The moving handle of a hand riveter, 100,000 a year, turns on an 8.4 mm pin between body walls at least 21.8 mm apart and drives a rod through a 7.9 mm crank pin, which sits 8.3 mm behind and 15.5 mm below the pivot when the tool is locked shut. From there it opens 30° and closes 3°, until it lands on two ribs, 14.8 mm apart, that meet it at the points which, when locked, are 54 to 61 mm behind and 23 mm below the pivot; a spring coil 14 mm wide needs room in the middle of its width, and the spring's leg pushes it up 87 mm behind the pivot and level with it. The rod pushes back with up to 5.5 kN, against a hand on a soft push-on grip that reaches 222 mm behind the pivot, in damp workshops.

Two pins, two ribs and a coil between them call for two side walls joined by a back, so the lever is a channel. It is blanked and pressed from 2.5 mm C45, pierced after forming so that the holes line up, then hardened and powder coated. Both pin holes are plugged for the coating, which would otherwise fill the pins' 0.1 mm of play. At 21 mm wide it has at least 0.4 mm a side in the body, and the 16 mm inside clears the coil.

The walls are deep at the front, where they hold both pins and land on the ribs, and taper to a 12 mm deep handle. The worst section is where the deep part ends. The rod's moment is 5.5 kN × 17.6 mm = 97 Nm, which a hand at the far end balances with 436 N. That force acts 111 mm from the section, so 48 Nm on about 150 mm³ gives 320 MPa, which hardened C45 carries.

Small round notches in the lower edges, near the free end, let a bead in the grip lock on.

The part in FreeCAD (millimetres):

```python
"""Lever, locked shut. Its pivot is at x = 52, z = 92.5; x runs back toward the free end and z up."""

import FreeCAD as App
import Part
from FreeCAD import Vector
from math import acos, asin, atan2, cos, degrees, radians, sin

JOINT_ANGLE = 45
SHEET, LEVER_W, LEVER_BEND = 2.5, 21, 4
HEEL_TOP = 160.5  # where the deep part of its walls ends
LEVER_CENTRE, LEVER_R, LEVER_H, LEVER_RISE, LEVER_END = Vector(170, -220, 0), 318, 12, 6, 18.6
WEB_START, LEVER_HEEL, KINK_RUN = Vector(76, 97.5, 0), Vector(116, 69.5, 0), 15
EAR_R = 8  # round the pivot
LEVER_PIVOT = Vector(52, 92.5, 0)
PIN_D = 8.5
CRANK_ARM = 17.6
CRANK_LEAD = 17
CRANK_D = 8
BARB_R, BARB_H, BARB_BACK = 2.5, 0.8, 3  # a bead in the grip drops into a notch so many degrees from the handle's end


def polar(length, angle):
    return Vector(length * cos(radians(angle)), length * sin(radians(angle)), 0)


def bearing(v):
    return degrees(atan2(v.y, v.x))


def at(point, y=0):
    """A point of the side view, in space."""
    return Vector(point.x, y, point.y)


KINK = LEVER_CENTRE + polar(LEVER_R, 90 + LEVER_RISE) - polar(KINK_RUN, LEVER_RISE)
CRANK = LEVER_PIVOT + polar(CRANK_ARM, JOINT_ANGLE - 90 - CRANK_LEAD)


def lines(*points):
    """Straight edges through points of the side view."""
    return Part.makePolygon([at(p) for p in points]).Edges


def arc(start, middle, end):
    """An arc through three points of the side view."""
    return Part.Arc(at(start), at(middle), at(end)).toShape()


def block(edges, width):
    """The closed outline as a solid, centred across the lever."""
    face = Part.Face(Part.Wire(edges))
    face.translate(Vector(0, -width / 2, 0))
    return face.extrude(Vector(0, width, 0))


def rounded(corners, body):
    """Rounds the body's crosswise edge nearest to each (point, radius)."""
    for point, radius in corners:
        edge = min(body.Edges, key=lambda e: e.CenterOfMass.distanceToPoint(at(point)))
        body = body.makeFillet(radius, [edge])
    return body


def on_lever(radius, angle):
    return LEVER_CENTRE + polar(radius, 90 - angle)


def lever_form(inset):
    """The solid that the channel wraps, from before its front to past its end; inset from the outside."""
    radius, width = LEVER_R - inset, LEVER_W - 2 * inset
    slope = bearing(KINK - WEB_START)
    half_turn = (LEVER_RISE - slope) / 2
    kink = KINK - polar(inset / cos(radians(half_turn)), 90 + slope + half_turn)
    front, start = kink - polar(90, slope), on_lever(radius, -LEVER_RISE)
    end = on_lever(radius, LEVER_END + 4)
    outline = lines(end, Vector(290, 20, 0), Vector(front.x, 20, 0), front, kink, start)
    outline.append(arc(start, on_lever(radius, LEVER_END / 2), end))
    form = rounded([(kink, 40 + inset)], block(outline, width))
    # the long edges of the back
    back = [e for e in form.Edges if e.CenterOfMass.z > 80 and abs(e.CenterOfMass.y) > 1]
    return form.makeFillet(LEVER_BEND + SHEET - inset, back)


def lever_side():
    """The trimmed outline of the channel's walls, with its holes, as a block wider than the lever."""
    inner, neck = LEVER_R - LEVER_H, WEB_START - Vector(0, LEVER_BEND + SHEET + 1.5, 0)
    start, tip, top = on_lever(inner, 0), on_lever(inner, LEVER_END), on_lever(LEVER_R + 20, LEVER_END)
    heel_top, shoulder = Vector(HEEL_TOP, start.y, 0), neck - Vector(7, 0, 0)

    # the land between the tangents of the ear and the crank's end
    crank_r = CRANK.y - LEVER_HEEL.y
    lean = degrees(asin((EAR_R - crank_r) / CRANK_ARM))
    tangent = bearing(CRANK - LEVER_PIVOT) - 90 + lean
    crank_start, crank_end = Vector(CRANK.x, LEVER_HEEL.y, 0), CRANK + polar(crank_r, tangent)
    ear_start = LEVER_PIVOT + polar(EAR_R, tangent)

    # where the ear's round meets the slope down to the neck
    slope_start = Vector(5, 6, 0)
    normal = bearing(shoulder - LEVER_PIVOT - slope_start) + 90
    ear_end = normal - degrees(acos(slope_start.dot(polar(1, normal)) / EAR_R))
    ear_top = LEVER_PIVOT + polar(EAR_R, ear_end)

    outline = lines(start, heel_top, LEVER_HEEL, crank_start)
    outline.append(arc(crank_start, CRANK + polar(crank_r, (tangent - 90) / 2), crank_end))
    outline += lines(crank_end, ear_start)
    outline.append(arc(ear_start, LEVER_PIVOT + polar(EAR_R, (tangent + ear_end - 360) / 2), ear_top))
    outline += lines(ear_top, shoulder, neck, Vector(neck.x, 110, 0), top, tip)
    outline.append(arc(tip, on_lever(inner, LEVER_END / 2), start))
    side = block(outline, 2 * LEVER_W)
    side = rounded([(heel_top, 25), (LEVER_HEEL, 6), (shoulder, 3), (neck, 2), (tip, 3)], side)

    notch = on_lever(inner - BARB_R + BARB_H, LEVER_END - BARB_BACK)
    for point, diameter in ((notch, 2 * BARB_R), (LEVER_PIVOT, PIN_D), (CRANK, CRANK_D)):
        side = side.cut(Part.makeCylinder(diameter / 2, 2 * LEVER_W, at(point, -LEVER_W), Vector(0, 1, 0)))
    return side


def pivot_box(length, width, height):
    """A box centred on the pivot."""
    corner = at(LEVER_PIVOT) - Vector(length / 2, width / 2, height / 2)
    return Part.makeBox(length, width, height, corner)


# the ears stay flat above the bend
ears = pivot_box(2 * (WEB_START.x - LEVER_PIVOT.x - 3), LEVER_W, 30)
gap = pivot_box(2 * (WEB_START.x - LEVER_PIVOT.x - 2), LEVER_W - 2 * SHEET, 40)

lever = lever_form(0).fuse(ears).common(lever_side()).cut(lever_form(SHEET)).cut(gap)

result = lever.removeSplitter()
Part.show(result)
```
